We need a stiffener across the inside of a drone's top hatch, 150 a year. The hatch is a thin, light sandwich. Its 2 mm core is left out under your part, which is bonded straight to the inside of the 0.33 mm outer skin. Two quarter-turn latches hold it down, 126.5 mm either side of the centreline, and each pulls with up to 25 N while air suction and a foam gasket push the hatch up.

Take heights from the ground. At this station the inside of the skin is at 321 on the centreline and about 272 at the latches, where it slopes a little over 30 degrees.

Each latch has a 5 mm shaft between two M2 screws, 23 apart fore and aft. Below your part sits a metal backing, 31 x 13. Two fixed stops on the body meet your part from below, 22 to 28 mm ahead of and behind each shaft. Equipment starts about 60 mm under the crown. The hatch is handled daily, in air up to 45 °C.

The latches pull at the ends and the lift is spread between them, so bending is greatest in the middle. The bow is therefore a T: an 8 mm wide flange that follows the skin for bonding, and a 1.6 mm web below it. The web is 3 mm deep at its ends and deepens to 13 mm over the middle, far above the equipment.

At each latch the bow ends in a pad 56 x 9 and 2.5 mm thick, square to the shaft. Its length brings both ends over the body's stops, so the latch pulls the pad down on solid faces and not on the gasket. Triangular gussets lead the pull from the pad into the bow.

The holes are 2.8 mm for the screws and 6 mm for the shaft, which leaves room to line up the latch after bonding.

Powder-printed PA12 suits a curved piece with two sloping pads: it needs no mould and no supports. The upper face is cut to the skin's own curve, less a 0.1 mm bond line.

The part in build123d (millimetres):

```python
"""Hatch bow. Bonded across the hatch. It takes the pull of both latches, whose screws go through its pads."""

import functools
import math
from bisect import bisect
from build123d import *

LEFT, RIGHT = SIDES = (-1, 1)
UPPER, LOWER = 1, -1
SKIN = 0.33
GLUE = 0.1  # bond line
ROOT_Y, TIP_Y = 430, 980  # outer wing joint and fin joint
CHORD_Z = 234  # height of the leading edge
BODY_SIDE = [(136, 208, 208), (141, 217, 199), (152, 226, 191), (190, 252, 171), (244, 279, 154), (297, 296, 143), (351, 308.5, 137),
             (404, 316.5, 134.5), (511, 323, 134), (618, 319, 134.5), (779, 304, 136), (993, 275.5, 139.5), (1207, 245, 143.5),
             (1287, 234.5, 149), (1341, 227.5, 154.5), (1380, 215, 167), (1400, 191, 191)]
SECTIONS = [
    (0, 136, 208, 1400, 191, 1, 0, 0),
    (20, 151, 209.5, 1385, 191, 0.985, 0.4, 0.25),
    (40, 186, 214.5, 1325, 191.7, 0.935, 2, 1.3),
    (65, 244, 222.5, 1231, 194, 0.81, 6, 3.8),
    (95, 317, 229, 1148, 197, 0.52, 16, 10),
    (125, 383, 232.5, 1098, 199, 0.18, 28, 17.5),
    (155, 434, 233.8, 1068, 199.8, 0.03, 33.5, 21),
    (195, 482, CHORD_Z, 1048, 200, 0, 34.5, 21.6),
    (250, 530, CHORD_Z, 1043, 200, 0, 33, 20.8),
    (320, 581, CHORD_Z, 1056, 201, 0, 30.3, 19.2),
    (380, 621, CHORD_Z, 1077, 202.7, 0, 28.5, 18.1),
    (ROOT_Y, 654, CHORD_Z, 1098, 204.5, 0, 27.5, 17.5)]
TIP_SECTION = (TIP_Y, 1020, CHORD_Z, 1336, 226, 0, 19.5, 12.5)
LATCH_X, LATCH_Y = 573, 126.5
LATCH_L = 31
LATCH_SCREWS = 23
KNOB_SHAFT = 5
HATCH_HOLES = [(-LATCH_SCREWS / 2, 2.8), (0, KNOB_SHAFT + 1), (LATCH_SCREWS / 2, 2.8)]
BACKING_W = 13
BOW_W, BOW_H, BOW_WEB, PAD_L, PAD_W, PAD_T = 8, 13, 1.6, 56, 9, 2.5
RIM = 6


def curve(xs, ys):
    """The batten through these points, as a function."""
    h = [b - a for a, b in zip(xs, xs[1:])]
    carry, bend = [0.0], [0.0]
    for i in range(1, len(h)):
        pivot = 2 * (h[i - 1] + h[i]) - h[i - 1] * carry[-1]
        carry.append(h[i] / pivot)
        bend.append((6 * ((ys[i + 1] - ys[i]) / h[i] - (ys[i] - ys[i - 1]) / h[i - 1]) - h[i - 1] * bend[-1]) / pivot)
    bend.append(0.0)
    for i in range(len(h) - 1, 0, -1):
        bend[i] -= carry[i] * bend[i + 1]

    def value(x):
        i = min(max(bisect(xs, x) - 1, 0), len(h) - 1)
        a, b = (xs[i + 1] - x) / h[i], (x - xs[i]) / h[i]
        return a * ys[i] + b * ys[i + 1] + ((a ** 3 - a) * bend[i] + (b ** 3 - b) * bend[i + 1]) * h[i] ** 2 / 6
    return value


def share(t):
    """Share of the chord at step t (0 to 1); the steps crowd at both edges."""
    return (1 - math.cos(math.pi * t)) / 2


def step_at(s):
    return math.acos(1 - 2 * min(max(s, 0), 1)) / math.pi


def aerofoil(t):
    """NACA four-digit depth, 1 at its deepest."""
    s = share(t)
    return 2.969 * math.sin(math.pi * t / 2) - 1.26 * s - 3.516 * s ** 2 + 2.843 * s ** 3 - 1.036 * s ** 4


def body_depth(column):
    (x0, z0, _), (x1, z1, _) = BODY_SIDE[0], BODY_SIDE[-1]
    shares = [(row[0] - x0) / (x1 - x0) for row in BODY_SIDE]
    return curve([step_at(s) for s in shares], [abs(row[column] - z0 - s * (z1 - z0)) for row, s in zip(BODY_SIDE, shares)])


def columns(rows):
    return [curve([row[0] for row in rows], [row[k] for row in rows]) for k in range(1, len(rows[0]))]


BODY_DEPTH = {UPPER: body_depth(1), LOWER: body_depth(2)}
ALONG_SPAN = columns([(-row[0], *row[1:]) for row in SECTIONS[:0:-1]] + SECTIONS)


@functools.cache
def section(y):
    if abs(y) <= ROOT_Y:
        return [column(abs(y)) for column in ALONG_SPAN]
    return [a + (b - a) * (abs(y) - ROOT_Y) / (TIP_Y - ROOT_Y) for a, b in zip(SECTIONS[-1][1:], TIP_SECTION[1:])]


def airframe(t, y, side):
    """A point on the inside of the body's or the wing's skin."""
    x0, z0, x1, z1, body, above, below = section(y)
    depth = body * BODY_DEPTH[side](t) + (above if side == UPPER else below) * aerofoil(t)
    return x0 + share(t) * (x1 - x0), y, z0 + share(t) * (z1 - z0) + side * depth


def height(x, y, side, out=0.0):
    """Z of the skin over a point of the plan."""
    def z(x, y):
        x0, _, x1 = section(y)[:3]
        return airframe(step_at((x - x0) / (x1 - x0)), y, side)[2]
    if not out:
        return z(x, y)
    return z(x, y) + side * out * math.hypot(1, (z(x + 0.05, y) - z(x - 0.05, y)) * 10, (z(x, y + 0.05) - z(x, y - 0.05)) * 10)


def mirrored(plane, hand):
    """The same frame on the other wing; its Y then points inboard."""
    flip = lambda v: Vector(v.X, hand * v.Y, v.Z)
    return Plane(flip(plane.origin), x_dir=flip(plane.x_dir), z_dir=flip(plane.z_dir)).location


def on_skin(x, y, side):
    """A frame on the outside of the skin, with X aft and Z outward."""
    at = lambda dx, dy: Vector(x + dx, y + dy, height(x + dx, y + dy, side, SKIN))
    along = at(10, 0) - at(-10, 0)
    return Plane(at(0, 0), x_dir=along, z_dir=along.cross(at(0, 6) - at(0, -6)) * side)


LATCH = on_skin(LATCH_X, LATCH_Y, UPPER)


def rounded(corners, radius):
    with BuildSketch() as sketch:
        with BuildLine():
            FilletPolyline(*corners, radius=radius, close=True)
        make_face()
    return sketch.sketch


def hatch_under(front, rear, half, out, count=3):
    """The room below a patch of the hatch, up to out from the inside of its skin."""
    rims = []
    for x in (front, (front + rear) / 2, rear):
        top = Edge.make_spline([Vector(x, half * k / count, height(x, half * k / count, UPPER, out)) for k in range(-count, count + 1)], parameters=list(range(2 * count + 1)))
        rims.append(Wire([top, *Wire.make_polygon([top @ 1, (x, half, CHORD_Z), (x, -half, CHORD_Z), top @ 0], close=False).edges()]))
    return Solid.make_loft(rims)


PAD_Z = -SKIN - GLUE - PAD_T  # underside of the bow's pads, from the outside of the hatch


def web(edges, start, end, bays=(), least=6, count=28):
    """The outline between two edges, as far as it is least deep, with a lightening window in each bay."""
    top, bottom = edges
    while top(start) - bottom(start) < least:
        start += 1
    while top(end) - bottom(end) < least:
        end -= 1
    stations = [start + (end - start) * (0.7 * share(k / count) + 0.3 * k / count) for k in range(count + 1)]
    with BuildSketch() as sketch:
        with BuildLine():
            upper = Spline([(u, top(u)) for u in stations])
            lower = Spline([(u, bottom(u)) for u in stations])
            Line(upper @ 0, lower @ 0)
            Line(upper @ 1, lower @ 1)
        make_face()
        for a, b in bays:
            corners = [(a, bottom(a) + RIM), (b, bottom(b) + RIM), (b, top(b) - RIM), (a, top(a) - RIM)]
            add(rounded(corners, min(6, round(0.3 * min(corners[3][1] - corners[0][1], corners[2][1] - corners[1][1]), 1))), mode=Mode.SUBTRACT)
    return sketch.sketch


half, crown = LATCH_Y - BACKING_W / 2 - 2, lambda y: height(LATCH_X, y, UPPER)
with BuildPart() as bow:
    for width, depth in ((BOW_W, lambda y: 1.4), (BOW_WEB, lambda y: min(BOW_H, 3 + (half - abs(y)) / 4))):
        with BuildSketch(Plane.YZ.offset(LATCH_X)):
            add(web((lambda y: crown(y) + 1, lambda y: crown(y) - depth(y)), -half, half, least=0))
        extrude(amount=width / 2, both=True)
    for hand in SIDES:
        with BuildSketch(Plane(mirrored(LATCH, hand)).offset(PAD_Z)):
            RectangleRounded(PAD_L, PAD_W, 3)
            Polygon(*[(x, hand * y) for x, y in ((-LATCH_L / 2, 0), (-BOW_W / 2, -26), (BOW_W / 2, -26), (LATCH_L / 2, 0))][::hand], align=None)
            for x, d in HATCH_HOLES:
                with Locations((x, 0)):
                    Circle(d / 2, mode=Mode.SUBTRACT)
        extrude(amount=4 * PAD_T)
    add(hatch_under(LATCH_X - PAD_L, LATCH_X + PAD_L, LATCH_Y + BACKING_W, -GLUE, 24), mode=Mode.INTERSECT)

result = bow.part
```
